When the control supply is dead, a linesman pumps this lever from the ground with a hook stick to charge the breaker's closing spring.

- Motion: 60° about a level spindle, from 30° above level to 30° below.
- Spindle end: a 12 mm square with its corners turned to 16 mm, 2.8 mm long, in front of a 16 mm collar. Two flats lie along the lever. An M8 stud with washer and nut follows.
- Turning it takes up to about 10 N m, an estimate with friction and return spring.
- The far end carries a pull ring of 4 mm wire, 58 mm outside.
- Working pull: 100 N at most, straight down. A pull of 200 N in the plane of swing must do no damage.
- The front shows a 47 x 29 mm label on two 3 mm rivets, 38 mm apart.
- Outdoors all year; 1,500 a year.

The working pull sets the length. At 30° from level, 10 N m within 100 N needs 10 / (100 x cos 30°) = 115 mm. I put the ring's centre at 150 mm, which brings the pull down to 77 N.

A flat strap 30 x 3 mm stands on edge to the load. At 200 N the spindle sees 200 x 150 = 30 N m. Through the square hole the section modulus is 3 x (30³ - 12.1³) / (6 x 30) = 420 mm³, so bending gives 71 MPa, about a third of the yield of 304 stainless, which also needs no paint. The pressure at the square's corners is to be tested.

The strap is 0.2 mm thicker than the square is long, so the nut clamps the strap and not the spindle's end. The far end is hollowed to the ring's 29 mm radius, which gives the weld a seat 18 mm wide. The laser cuts outline, hollow and square in one flat blank. The rivet holes, 78 and 116 mm out, put the label just short of the ring.

CAD program (build123d, mm):

```python
"""Charging lever."""

import math
from build123d import *

CUT = Mode.SUBTRACT


def polar(radius, degrees):
    return Vector(radius * math.cos(math.radians(degrees)), radius * math.sin(math.radians(degrees)))


HAND_REACH = 150
STRAP_W = 30
STRAP_T = 3
RING_D = 58
LABEL_RIVETS = 38
HAND_LABEL = 97
SQUARE = 12
SPINDLE_COLLAR_D = 16


def joined_up(bends):
    """A face from arcs (three points) and corners (one), with straight lines between them."""
    edges = []
    for bend, after in zip(bends, bends[1:] + bends[:1]):
        if len(bend) == 3:
            edges.append(Edge.make_three_point_arc(*bend))
        if (after[0] - bend[-1]).length > 1e-6:
            edges.append(Edge.make_line(bend[-1], after[0]))
    face = Face(Wire(edges))
    return face if face.normal_at().Z > 0 else -face


def holes(d, *places):
    with Locations(*places):
        Circle(d / 2, mode=CUT)


def square_hole():
    """The hole for the square that is milled on a spindle's collar."""
    r, corner = SPINDLE_COLLAR_D / 2 + 0.05, 45 - math.degrees(math.acos((SQUARE + 0.1) / (SPINDLE_COLLAR_D + 0.1)))
    add(joined_up([[polar(r, 45 + 90 * k + t * corner) for t in (-1, 0, 1)] for k in range(4)]), mode=CUT)


with BuildPart() as part:
    with BuildSketch():
        Circle(STRAP_W / 2)
        Rectangle(HAND_REACH - RING_D / 2 + 1.5, STRAP_W, align=(Align.MIN, Align.CENTER))
        holes(RING_D, (HAND_REACH, 0))
        holes(3.1, *[(HAND_LABEL + t * LABEL_RIVETS / 2, 0) for t in (-1, 1)])
        square_hole()
    extrude(amount=STRAP_T)

result = part.part
```
